Last piece of a robot arm: it joins the wrist's output to the customer's gripper and holds the hand controls. Distances run from the wrist housing's front face toward the gripper.

- Wrist: a spigot 70 mm across, from 0.5 to 9.5, with twelve M3 tapped holes at 4.7 and a 3.03 mm notch in its end. A band, 81 mm outside, covers the first 9 mm on a 78 mm seat.
- Gripper: ISO 9409-1-50-4-M6. Keep its face within 50 mm, since length loads the wrist.
- Next to the band: a lamp strip 3 × 1 mm under a plastic ring, 4 mm wide with a 78.2 mm bore, that slides on from the wrist side.
- Four push buttons in a row and, opposite, a gripper socket. All have M10 × 0.75 threads and 12.4 mm cone seats, and reach 11 mm in.
- A round circuit board, 54 mm, on three M2.5 screws on a 46 mm circle, with a loop of cable above it.
- 5 kg payload, 34 N m peak, splashes. 500 a year.

Nearly every surface is round and several need tight fits, so I turn it from 6061-T6 bar and need no casting tools. Anodising protects the face that grippers are bolted to again and again.

The face lies at 41 mm, with a 31.5 mm recess and a 63 mm rim, 6.5 mm long. At 34 N m each M6 screw carries 34/(4 × 0.025) = 340 N in shear. The threads are 7 mm deep and blind, with 3 mm of metal left above the drill point, so the electronics stay sealed.

The body is 80 mm across and bored to 66. That 7 mm wall gives the buttons and the socket nearly 6 mm of thread behind their cones. The buttons stand 29° apart, about 20 mm, which leaves 7.6 mm between seats for a gloved finger.

Behind the body a 78 mm collar takes the wrist's spigot. The lamp strip lies in a groove 1.1 mm deep, so the plastic ring slides over it to the shoulder. A 2.5 mm hole lets its leads in, and the silicone that holds the ring also fills this hole, so that splashes stay out.

The model, in CadQuery:

```python
"""Tool head. z = 0 is the wrist housing's front face, and the gripper lies toward -z, so the brief's distances are negative here.
Of the joint data below, this part uses only the Small joint's coupling and band; the rest belongs to other pieces of the arm."""

import math
import cadquery as cq

PRESS = 0.02  # by which a pressed piece is wider than its seat
GAP = 0.5  # between the end of a collar and the next housing
PIN = 3
PIN_SETBACK = 2.5
PIN_SEAT = PIN - PRESS  # reamed H7, so that an m6 pin is 0.012 to 0.028 tight
TICK, TICK_DEPTH, TICK_ANGLES = 1, 0.3, (90, 270)  # zero marks under the band
PITCH = {2: 0.4, 2.5: 0.45, 3: 0.5, 4: 0.7, 6: 1}
CLEARANCE = {2: 2.4, 2.5: 2.9, 3: 3.4, 4: 4.5}
SUNK_HEAD = {3: 6.72, 4: 8.96}  # ISO 10642


class Small:
    """Axes 4 to 6."""
    band = 9
    collar, spigot, spigot_length = 78, 70, 9
    coupling_count, coupling_d = 12, 3
    coupling_z = -4.7
    # depths that follow from the others
    flange_z = -GAP - spigot_length
    socket_z = flange_z - 1  # floor of the collar's bore


LIGHT_WIDTH = 4
HEAD, HEAD_Z, HEAD_ROUND = 80, -32, 3
HEAD_STEP, HEAD_STEP_Z = 69, -34.5  # leaves the flange's rim 6.5 long
FLANGE, FLANGE_Z, FLANGE_RECESS, FLANGE_RECESS_DEPTH = 63, -41, 31.5, 6  # ISO 9409-1-50-4-M6
FLANGE_SCREW_COUNT, FLANGE_SCREW, FLANGE_CIRCLE = 4, 6, 50
FLANGE_PIN, FLANGE_DEPTH = 6, 7
HEAD_EDGE = 0.3  # chamfer on the mouths of the flange's holes, and on the shoulder under the light ring
HEAD_BORE, HEAD_FLOOR_Z, HEAD_WELL, HEAD_WELL_DEPTH = 66, -27.5, 28, 1.5  # the well takes the pins of the board's link socket
TOOL_BOARD_SCREW, TOOL_BOARD_CIRCLE = 2.5, 46
TOOL_BOARD_THREAD = 5
TOOL_BOARD_ANGLES = (90, 210, 330)
BUTTON_Z = -21.5
BUTTON_STEP = 29
BUTTON_ANGLES = tuple(180 + BUTTON_STEP * (k - 1.5) for k in range(4))
PORT_THREAD = 10
PORT_SEAT = 12.4
PORT_DEPTH = 9.5
STRIP, STRIP_WIDTH, STRIP_PLAY, LEAD_HOLE = 1, 3, 0.1, 2.5  # the lamp strip lies in a groove under the light ring


def chamfered(corners):
    """Corners (r, z), or (r, z, chamfer), as plain points."""
    points = []
    for before, corner, after in zip([corners[-1], *corners], corners, [*corners[1:], corners[0]]):
        for other in (before, after) if len(corner) > 2 else (None,):
            share = corner[2] / math.dist(corner[:2], other[:2]) if other else 0
            points.append(tuple(c + (o - c) * share for c, o in zip(corner[:2], other or corner)))
    return points


def round_body(corners):
    return cq.Workplane("XZ").polyline(chamfered(corners)).close().revolve(360, (0, 0, 0), (0, 1, 0))


def rod(d, z0, z1):
    return cq.Workplane("XY", origin=(0, 0, z0)).circle(d / 2).extrude(z1 - z0)


def point_of(d):
    """Height of a 118 degree drill point."""
    return d / 2 / math.tan(math.radians(59))


def tap_depths(d, thread):
    """Tap drill, and how deep its full diameter goes."""
    return d - PITCH[d], thread + 2 * PITCH[d]


def tapped_hole(d, thread):
    """A blind thread, down from z = 0."""
    core, depth = tap_depths(d, thread)
    return round_body([(0, 0), (d / 2, 0), (d / 2, -thread), (core / 2, -thread), (core / 2, -depth), (0, -depth - point_of(core))])


def blind_hole(d, depth):
    return round_body([(0, 1), (d / 2, 1), (d / 2, -depth), (0, -depth - point_of(d))])


def sunk_hole(d, head, depth):
    """A 90 degree countersink that is `head` across at z = 0."""
    return round_body([(0, 0.1), (head / 2 + 0.1, 0.1), (d / 2, (d - head) / 2), (d / 2, -depth), (0, -depth)])


def spaced(count, start=0.5):
    return [360 * (k + start) / count for k in range(count)]


def turn(axis, angle):
    return cq.Location((0, 0, 0), axis, angle)


def on_circle(circle, angles, z=0, down=False):
    return [turn((0, 0, 1), a) * cq.Location((circle / 2, 0, z)) * turn((1, 0, 0), 180 * down) for a in angles]


def radial(radius, angles, z):
    """Places on a round face, with z pointing outward."""
    return [turn((0, 0, 1), a) * cq.Location((radius, 0, z)) * turn((0, 1, 0), 90) for a in angles]


def placed(tool, places):
    return cq.Workplane("XY").newObject([tool.val().moved(place) for place in places])


LIGHT_Z = -Small.band - LIGHT_WIDTH
STRIP_Z = LIGHT_Z + 0.7
LEAD_Z = STRIP_Z + LEAD_HOLE / 2


def head_profile():
    """From the tool face back to the collar."""
    recess, flange, step, head, collar, bore = FLANGE_RECESS / 2, FLANGE / 2 - 0.01, HEAD_STEP / 2, HEAD / 2, Small.collar / 2, Small.spigot / 2
    return [(0, FLANGE_Z + FLANGE_RECESS_DEPTH), (recess, FLANGE_Z + FLANGE_RECESS_DEPTH), (recess, FLANGE_Z, 0.5), (flange, FLANGE_Z, 0.8), (flange, HEAD_STEP_Z), (step, HEAD_STEP_Z, 0.8),
            (step, HEAD_Z), (head, HEAD_Z), (head, LIGHT_Z, HEAD_EDGE), (collar, LIGHT_Z), (collar, -GAP, 0.3), (bore, -GAP, 0.4), (bore, Small.socket_z), (HEAD_BORE / 2, Small.socket_z),
            (HEAD_BORE / 2, HEAD_FLOOR_Z), (HEAD_WELL / 2, HEAD_FLOOR_Z), (HEAD_WELL / 2, HEAD_FLOOR_Z - HEAD_WELL_DEPTH), (0, HEAD_FLOOR_Z - HEAD_WELL_DEPTH)]


head = round_body(head_profile())
head = (
    head.edges("%CIRCLE")
    .filter(lambda e: abs(e.Center().z - HEAD_Z) < 0.1 and e.radius() > HEAD / 2 - 0.1)
    .fillet(HEAD_ROUND)
)

# groove of the lamp strip, opening a little past its mouth
strip_groove = (
    cq.Workplane("XY", origin=(0, 0, STRIP_Z - STRIP_PLAY))
    .circle(Small.collar / 2 + 0.5)
    .circle(Small.collar / 2 - STRIP - STRIP_PLAY)
    .extrude(STRIP_WIDTH + 2 * STRIP_PLAY)
)
head = head.cut(strip_groove)

# the seat of the index pin, the screw holes and the zero marks
wall = (Small.collar - Small.spigot) / 2
pin_seat = rod(PIN_SEAT, -wall - 1, 0.1)
coupling_hole = sunk_hole(CLEARANCE[Small.coupling_d], SUNK_HEAD[Small.coupling_d], wall + 1)
tick_start, tick_end = Small.collar / 2 - 0.7, Small.collar / 2 + 1
tick = cq.Workplane("XY").slot2D(tick_end - tick_start + TICK, TICK).extrude(GAP + TICK_DEPTH)
head = (
    head.cut(placed(pin_seat, radial(Small.collar / 2, [0], Small.flange_z + PIN_SETBACK)))
    .cut(placed(coupling_hole, radial(Small.collar / 2, spaced(Small.coupling_count), Small.coupling_z)))
    .cut(placed(tick, on_circle(tick_start + tick_end, TICK_ANGLES, -GAP - TICK_DEPTH)))
)

# tool flange
head = (
    head.cut(placed(tapped_hole(FLANGE_SCREW, FLANGE_DEPTH), on_circle(FLANGE_CIRCLE, spaced(FLANGE_SCREW_COUNT), FLANGE_Z, down=True)))
    .cut(placed(blind_hole(FLANGE_PIN, FLANGE_DEPTH), on_circle(FLANGE_CIRCLE, [0], FLANGE_Z, down=True)))
)
head = (
    head.faces("<Z")
    .edges("%CIRCLE")
    .filter(lambda e: e.radius() < FLANGE_PIN)
    .chamfer(HEAD_EDGE)
)

# tool board, port and buttons, and the strip's lead
head = (
    head.cut(placed(tapped_hole(TOOL_BOARD_SCREW, TOOL_BOARD_THREAD), on_circle(TOOL_BOARD_CIRCLE, TOOL_BOARD_ANGLES, HEAD_FLOOR_Z)))
    .cut(placed(sunk_hole(PORT_THREAD, PORT_SEAT, PORT_DEPTH), radial(HEAD / 2, [0, *BUTTON_ANGLES], BUTTON_Z)))
    .cut(placed(rod(LEAD_HOLE, -8, 0.1), radial(Small.collar / 2, [180], LEAD_Z)))
)

result = head
```
